A steering spindle stands on this part in the middle of a sprayer's front axle; the datum is the spindle's axis at the underside of the sheet deck, which covers the part. The spindle has a 100 mm flange seated 1 mm below the datum, a 29.96 mm spigot 5 mm long, and six M8 screws from below on a 38 mm radius, and a 9 mm cable runs down its middle. Upright ribs stand with their inner faces 115 mm to each side, two 25 mm steering-stop posts pass through at 95.2 mm to each side and 90 mm behind, and peak drive brings a 1,110 N m pitching moment; 100 a year, outdoors and wet.

The pitching moment must get from a 100 mm flange into two ribs 230 mm apart. Of the six screws on a 38 mm radius, two lie on the axis of pitch and four lie 32.9 mm ahead of it or behind it, so each of these four sees about 1,110 / (4 × 0.0329) = 8.4 kN. That calls for a thick, flat seat, so I take 12 mm S355, cut by laser to fill the space between the ribs and welded to them.

Welding would pull the seat out of true. It is therefore faced afterwards, as a recess 102 mm wide and 1 mm deep, and the 30 mm hole is bored in the same place. That hole centres the spigot with 0.04 mm of play and lets the cable through. The screws have 9 mm holes. Against the wet the axle is painted, with the seat, the hole and the places of the screws' washers masked: paint would fill the spigot's play and let the screws work loose.

Two 25.2 mm holes take the stop posts through the full thickness, which supports them against a blow. The plate runs from 116 mm behind the axis to 60 mm ahead, with a bay in its rear edge between the posts.

CAD program (build123d, mm):

```python
"""Pivot plate. z runs up from its underside, which lies 12 below the datum; y runs ahead."""

import math
from build123d import *

def steps(start, *ends):
    """The lengths of a turned piece, each given by its diameter and its end, as (diameter, from, to)."""
    return [(d, a, b) for (d, b), a in zip(ends, [start, *(end for _, end in ends)])]


def polar(r, degrees):
    return r * math.cos(math.radians(degrees)), r * math.sin(math.radians(degrees))


SIDES = (-1, 1)  # left, right
EDGE = 0.5  # lead-in chamfer of turned and bored pieces
CLEAR = {3: 3.4, 4: 4.5, 5: 5.5, 6: 6.6, 8: 9, 10: 11}  # ISO 273
PIVOT_RIB_X = 115
PIVOT_PLATE_T, PIVOT_PLATE_Y, PIVOT_PLATE_BAY = 12, (-116, 60), (72, 40, -64)  # bay in its rear edge: half widths, floor
STEER = 30
SPINDLE_SEAT = (102, 1)
SPINDLE_HOLE = 30
SPINDLE_BOLTS = [polar(38, 60 * k) for k in range(6)]
NOSE_D = 50
POST_D = 25
POST_R = 131
POST_TURN = STEER + math.degrees(math.asin((NOSE_D + POST_D) / 2 / POST_R))
STOP_POSTS = [polar(POST_R, -90 + side * POST_TURN) for side in SIDES]
CUT = Mode.SUBTRACT


def upright(points):
    """A closed outline of (r, z), or (r, z, corner radius), in the XZ plane."""
    with BuildSketch(Plane.XZ) as outline:
        add(flat(points))
    return outline.sketch


def flat(points, radius=0):
    """A closed outline of (x, y) or (x, y, corner radius)."""
    area = sum(a[0] * b[1] - b[0] * a[1] for a, b in zip(points, [*points[1:], points[0]]))
    with BuildSketch() as outline:
        Polygon(*[p[:2] for p in (points if area > 0 else points[::-1])], align=None)
        for p in points:
            if r := p[2] if len(p) > 2 else radius:
                fillet(outline.vertices().sort_by_distance((p[0], p[1], 0))[0], r)
    return outline.sketch


def both_sides(half):
    """An outline from its right half."""
    return [*half, *((-x, *rest) for x, *rest in half[::-1])]


def bored(bore, mouths=SIDES):
    """The half section of a stepped bore, as a cutter, with a lead-in at its low (-1) and its high (1) mouth."""
    line = [(d / 2, z) for d, *ends in bore for z in ends]
    (first, low), (last, high) = line[0], line[-1]
    start = [(first + EDGE, low), (first, low + EDGE)] if -1 in mouths else line[:1]
    end = [(last, high - EDGE), (last + EDGE, high)] if 1 in mouths else line[-1:]
    return upright([(0, low), *start, *line[1:-1], *end, (0, high)])


def ring(od, bore, low, high):
    """A plain ring or disc about z."""
    with BuildPart() as part:
        with BuildSketch(Plane.XY.offset(low)):
            Circle(od / 2)
            if bore:
                Circle(bore / 2, mode=CUT)
        extrude(amount=high - low)
    return part.part


(rear, front), (mouth, half, floor), seat = PIVOT_PLATE_Y, PIVOT_PLATE_BAY, PIVOT_PLATE_T - SPINDLE_SEAT[1]
with BuildPart() as plate:
    with BuildSketch():
        add(flat(both_sides([(half, floor, 20), (mouth, rear, 5), (PIVOT_RIB_X, rear, 3), (PIVOT_RIB_X, front, 3)])))
        with Locations(*SPINDLE_BOLTS):
            Circle(CLEAR[8] / 2, mode=CUT)
        with Locations(*STOP_POSTS):
            Circle(POST_D / 2 + 0.1, mode=CUT)
    extrude(amount=PIVOT_PLATE_T)
    add(ring(SPINDLE_SEAT[0], 0, seat, PIVOT_PLATE_T), mode=CUT)
    revolve(bored(steps(0, (SPINDLE_HOLE, seat)), [1]), Axis.Z, mode=CUT)

result = plate.part
```
